Every suction cup on our lifter slides back on a sprung stem when it meets a sheet. Design the bearing for that 19.92 mm steel stem. Eight per machine makes 800 a year.

Datum is the front face of a 4 mm clamp plate, which has a loose 27 mm hole. Behind it is a 50 mm square tube with a reamed 25 mm hole through both walls, from 4 to 54 mm back. At rest, a washer on the stem bears on the tube's rear face and must still do so with your part fitted.

The cup's disc stands 31 mm ahead of datum. A coil spring, 26 mm inside and 30 outside, pushes it forward and needs a seat. The disc must stop after 16 mm, before the spring is crushed.

The sheet can pull sideways with 1.5 kN, 54 mm ahead of datum. Nobody will oil it.

A side pull so far in front wants to cock the stem, so the guide should be long and reach well forward. I make it 68.5 mm, from 15 mm ahead of datum to 53.5 behind. The front edge then takes 1,500 x (39 + 68.5) / 68.5 = 2.35 kN. Spread over 20 mm of a 20 mm bore, that is about 6 MPa, which phosphor bronze bears against steel without regular oil.

The body is 24.94 mm and fits the tube's reamed holes, so both walls hold it in line. It is glued there with retaining compound. It ends 0.5 mm short of the rear face, so the washer still meets the tube.

A flange, 32 mm across and 2 mm thick, rests on the clamp and seats the spring. The nose ahead of it centres the spring and is also the stop: the disc meets it after 31 - 15 = 16 mm.

It is turned from bar, and the 20 mm bore is reamed for 0.08 mm of play.

The part in CadQuery (millimetres):

```python
"""Stem guide. The disc meets its nose when the cup is pushed in."""

import cadquery as cq

FRAME_TUBE = 50
CLAMP_T = 4
STEM_D, GUIDE_D, GUIDE_FLANGE, CUP_SPRING, CUP_TRAVEL = 20, 25, 2, 29, 16

d, bore, nose, tail = GUIDE_D - 0.06, STEM_D, GUIDE_FLANGE + CUP_SPRING - CUP_TRAVEL, 0.5 - FRAME_TUBE - CLAMP_T

flange = cq.Workplane("XY").circle(32 / 2).extrude(GUIDE_FLANGE)

guide = (
    cq.Workplane("XY", origin=(0, 0, tail))
    .circle(d / 2)
    .extrude(nose - tail)
    .faces("<Z")
    .edges()
    .chamfer(0.8)
    .union(flange)
    .faces(">Z")
    .workplane(origin=(0, 0, nose))
    .hole(bore)
    .faces(">Z")
    .edges()
    .chamfer(0.5)
)

result = guide
```
